At a pantograph's elbow, two 10 mm steel plates swing about the elbow pin and pass on the forces that keep the ladle plumb. Each plate needs a bearing support. Datum: the arm's mid-plane, measured outward along the pin.

- Plate: from 53 to 63 mm, with a 60 mm hole.
- Pin: 40 mm in diameter. Its head, and its circlip on the other side, bear at 77 mm.
- Bearing: drawn-cup needle bearing, 47 mm outside and 20 mm wide. Its cup needs a rigid seat.
- Thrust washer: 2 mm of bronze between the support and the forearm, whose face lies at 50 mm, with 0.2 mm of play. It has a spigot 50.05 mm in diameter and 3 mm long.
- Load: up to 6 kN radially on each side, swinging slowly.
- 100 a year.

The plate is half as thick as the bearing is wide, so the seat has to come from a separate hub. I turn it from S355 hollow bar, with spigot and flange face in one chucking so that they run true. The bores are finished later, in the plate.

The hub reaches from 52.2 to 77 mm. Its spigot, 60.06 mm in diameter, is pressed into the plate. A flange 100 mm across and 14 mm thick stops on the plate's outer face and keeps the hub square.

A bore turned to 47 mm before pressing would be no seat for the needle cup. The plate surrounds only 7.3 of the cup's 20 mm; there the press fit closes the bore by about 0.04 mm, where N6 asks for 0.012 to 0.028 mm, and under the flange it would stay too wide. So I leave both bores 0.3 mm small and finish them once the hub is in its plate, the cup's to 46.98 mm. The model shows them finished. At the inner end the bore opens to 49.97 mm for 3.5 mm, where the thrust washer's spigot is pressed in. The bearing then lies from 55.7 to 75.7 mm and stays 1.3 mm inside the outer face.

The cup's bore can't run right through, because the pin's circlip would have nothing to bear on. The ring is under 47 mm across, and such a bore with its chamfer would open to 48 mm at the outer face; only the tips of the lugs would reach past it, and the ring could slip in against the needle cup. So the cup's bore stops at 76 mm and goes on at 41 mm, which leaves a lip 1 mm thick for the circlip, 0.3 mm clear of the bearing. The cup is pressed in from the inner end, where its bore has a lead-in chamfer.

CAD program (CadQuery, mm):

```python
"""Elbow hub."""

import cadquery as cq

CHEEK_GAP = 80
PIN_D = 40
NEEDLE_D = 47
NEEDLE_SEAT = NEEDLE_D - 0.02  # N6
MAIN_NEEDLE_D = 50
STUB_L = 3
MOUTH = 0.5
MAIN_SEAT = MAIN_NEEDLE_D - 0.03
SIDE_PLAY = 0.2
CHEEK_T = 10
WASHER_T = 2
ELBOW_INNER = 53
HUB_D, HUB_SPIGOT_D, HUB_T = 100, 60, 14
HUB_LIP = 1  # the pin's circlip bears on it
HUB_INNER = CHEEK_GAP / 2 + CHEEK_T + WASHER_T + SIDE_PLAY
HUB_OUTER = ELBOW_INNER + CHEEK_T + HUB_T

hub = (
    cq.Workplane("XY")
    .workplane(offset=HUB_INNER)
    .circle((HUB_SPIGOT_D + 0.06) / 2)  # pressed into the elbow plate
    .extrude(HUB_OUTER - HUB_INNER)
    .faces(">Z").workplane()
    .circle(HUB_D / 2)
    .extrude(-HUB_T)
    .faces("<Z").workplane()
    .hole(PIN_D + 1)
    .faces("<Z").workplane()
    .hole(NEEDLE_SEAT, HUB_OUTER - HUB_LIP - HUB_INNER)  # this bore and the next are left 0.3 small, and finished once the hub is in its plate
    .faces("<Z").workplane()
    .hole(MAIN_SEAT, STUB_L + MOUTH)  # for the thrust washer
)

# lead-ins
hub = hub.edges(cq.selectors.RadiusNthSelector(1)).edges("<Z").chamfer(MOUTH)  # needle seat
hub = hub.faces("<Z").edges().chamfer(MOUTH)  # spigot and main seat
hub = hub.faces(">Z").edges(cq.selectors.RadiusNthSelector(-1)).chamfer(2)

result = hub
```
